- Frees a module from its cage: pulled forward, it lifts two side flaps flush with the flanks (y ±9.175), then draws the module out. Datum: nose x 0, underside z 0, mm.
- Flap ends: x 38.6, in pockets open to z 2.8 to 5.7 behind that, up to x 43. The edge that they catch on is eased, from y 8.875 at x 38.6 out to the flank at x 39.5.
- Side channels: y 7.6 to 8.4 ahead of x 15, with the floor at z 4.75 up to x 3 and at z 3.15 from there. Behind x 15, open outward, z 1.65 to 6.85, floor at y 8.55 from x 19.9 to 25.2, falling to 7.65 at x 33.2.
- The two sides may join over the port, z 8.4 to 9.3, ahead of a rear stop at x 3.3.
- Forward stop: body face x 15, z 1.65 to 3.15; travel 2.3.
- Two return springs, 1.3 outside and 0.84 inside, y ±7.82, z 4, from x 3 to 11.7 at rest; 3.5 N each when pulled.
- A soft handle is moulded on ahead of the nose; 30 N, acting at z -1.9.
- 200,000 a year.

One strip can do all of this: a bridge over the port, two arms, and prongs for the handle. I stamp it from half-hard stainless 304, 0.4 thick, in a progressive die. The arms' bends have an inside radius of 0.4, one thickness.

- Each arm dips to y 8 in the flap's pocket, then climbs to 9 at a slope of 1 in 2. Its outer face there is at 9.2, level with the flank. The flap presses the arm in by 0.1, on to the channel's floor, which leaves 9.1; the eased edge begins at 8.875, so the flap still rides over it and comes clear.
- An edge at x 17.3 meets the body's face at x 15 after 2.3 of travel.
- Each spring sits on an edge at x 11.7, round a tang 0.5 high and 1.4 long that keeps it centred.
- Each prong has two 1.2 holes for the handle's plastic to flow through.

The prong is narrowest at the nose, 2.5 high, and the pull acts 8 below its middle: 15 x 8 / (0.4 x 2.5² / 6) + 15 = 303 MPa, against 470 at yield.

The part in CadQuery (millimetres):

```python
"""Latch slider."""

import cadquery as cq

LENGTH, HALF, HEIGHT = 72.4, 18.35 / 2, 8.5
STOP_FACE = LENGTH - 4.2
LATCH_FACE = STOP_FACE - 29.6  # the cage's flaps stand against it
NOSE = 15
COLLAR_TOP = 9.3
FIT = 0.1
STRIP, STROKE, RUN = 0.4, 2.3, 0.15  # RUN is its clearance to each casting
BRIDGE_FRONT, BRIDGE_REAR, BRIDGE_TOP, BRIDGE_R, BEND_R = 0.3, 3.3, COLLAR_TOP - RUN, 0.7, 0.4  # the shoulders lie level with the bridge
BAND_Y, FLUSH_Y, DIP_Y, TIP_Y = 7.95, 8.9, 8, 9
BAND_BOTTOM, BAND_TOP, ARM_Z, ARM_HALF, TIP_HALF = 4.9, 7.9, HEIGHT / 2, 2.45, 1.3
ARM_PATH = [(17.9, BAND_Y), (19.9, FLUSH_Y), (27.5, FLUSH_Y), (35.5, DIP_Y), (38.5, DIP_Y), (40.5, TIP_Y), (41.6, TIP_Y), (42.6, DIP_Y - FIT)]
PRONG_FRONT, PRONG_REAR, PRONG_BOTTOM, PRONG_TOP = -4.1, -1, 1, 7.4  # inside the tab
KEY_HOLES, KEY_HOLE = [(-2.55, 2.6), (-2.55, 5.6)], 1.2  # the tab flows through them
LUG_X, LUG_BOTTOM, TANG, TANG_LENGTH = 11.7, 3.3, 0.5, 1.4  # each spring sits on an edge of the strip, round a tang
SPRING_Z = 4


def outline(corners):
    """A face through corners (u, v), or (u, v, radius) where one has a radius of its own."""
    points = [cq.Vector(c[0], c[1], 0) for c in corners]
    face = cq.Sketch().face(cq.Wire.makePolygon(points, close=True))
    for u, v, r in ((*c, 0)[:3] for c in corners):
        if r:
            face.reset().vertices(cq.NearestToPointSelector((u, v, 0))).fillet(r)
    return face.reset()


def strip(path, radius):
    """A face as wide as the strip is thick, centred on path, with bends of this inner radius."""
    points = [cq.Vector(u, v, 0) for u, v in path]
    along = [(b - a).normalized() for a, b in zip(points, points[1:])]
    left, right = [], []
    for p, a, b in zip(points, along[:1] + along, along + along[-1:]):
        side = cq.Vector(-a.y - b.y, a.x + b.x, 0) * (STRIP / 2 / (1 + a.dot(b)))
        turn = a.cross(b).z
        if turn > 0:
            left_r, right_r = radius, radius + STRIP
        elif turn < 0:
            left_r, right_r = radius + STRIP, radius
        else:
            left_r, right_r = 0, 0
        left.append((p.x + side.x, p.y + side.y, left_r))
        right.append((p.x - side.x, p.y - side.y, right_r))
    return outline(right + left[::-1])


ARM_FRONT = NOSE + STROKE  # this edge meets the body's face at x 15 at full stroke; the gap before it is left open
TIP_END = ARM_PATH[-1][0] + STRIP
BAND_EDGE = [(PRONG_FRONT, PRONG_BOTTOM), (PRONG_REAR, PRONG_BOTTOM, 0.5), (PRONG_REAR, BAND_BOTTOM, 1), (LUG_X, BAND_BOTTOM, 0.2),
             (LUG_X, SPRING_Z + TANG / 2), (LUG_X - TANG_LENGTH, SPRING_Z + TANG / 2, 0.2), (LUG_X - TANG_LENGTH, SPRING_Z - TANG / 2, 0.2), (LUG_X, SPRING_Z - TANG / 2), (LUG_X, LUG_BOTTOM)]
ARM_BOTTOM_EDGE = [(ARM_FRONT, LUG_BOTTOM, FIT), (ARM_FRONT, ARM_Z - ARM_HALF, 0.2),
                   (LATCH_FACE - 1.4, ARM_Z - ARM_HALF, 0.5), (LATCH_FACE - 0.6, ARM_Z - TIP_HALF, 0.2), (TIP_END, ARM_Z - TIP_HALF)]
ARM_TOP_EDGE = [(TIP_END, ARM_Z + TIP_HALF), (LATCH_FACE - 0.6, ARM_Z + TIP_HALF, 0.2), (LATCH_FACE - 1.4, ARM_Z + ARM_HALF, 0.5),
                (NOSE, ARM_Z + ARM_HALF, 0.5), (NOSE - 2, BAND_TOP, 0.5), (BRIDGE_REAR, BAND_TOP)]
PRONG_EDGE = [(BRIDGE_FRONT, BAND_TOP), (BRIDGE_FRONT, PRONG_TOP, 0.15), (PRONG_FRONT, PRONG_TOP, 0.5)]

# the arm steps out flush, dips for the cage's flap and rises to the release tip
band = cq.Workplane("XY").placeSketch(strip([(PRONG_FRONT, BAND_Y)] + ARM_PATH, BEND_R)).extrude(BAND_TOP)
side_view = (
    cq.Workplane("XZ")
    .placeSketch(outline(BAND_EDGE + ARM_BOTTOM_EDGE + ARM_TOP_EDGE + PRONG_EDGE))
    .extrude(-HALF - 1)
)
key_holes = cq.Workplane("XZ").pushPoints(KEY_HOLES).circle(KEY_HOLE / 2).extrude(-HALF - 1)
bridge = (
    cq.Workplane("YZ", origin=(BRIDGE_FRONT, 0, 0))
    .placeSketch(strip([(BAND_Y, BAND_TOP), (BAND_Y, BRIDGE_TOP - STRIP / 2), (0, BRIDGE_TOP - STRIP / 2)], BRIDGE_R))
    .extrude(BRIDGE_REAR - BRIDGE_FRONT)
)
slider = band.intersect(side_view).cut(key_holes).union(bridge)
slider = slider.union(slider.mirror("XZ"))

result = slider
```
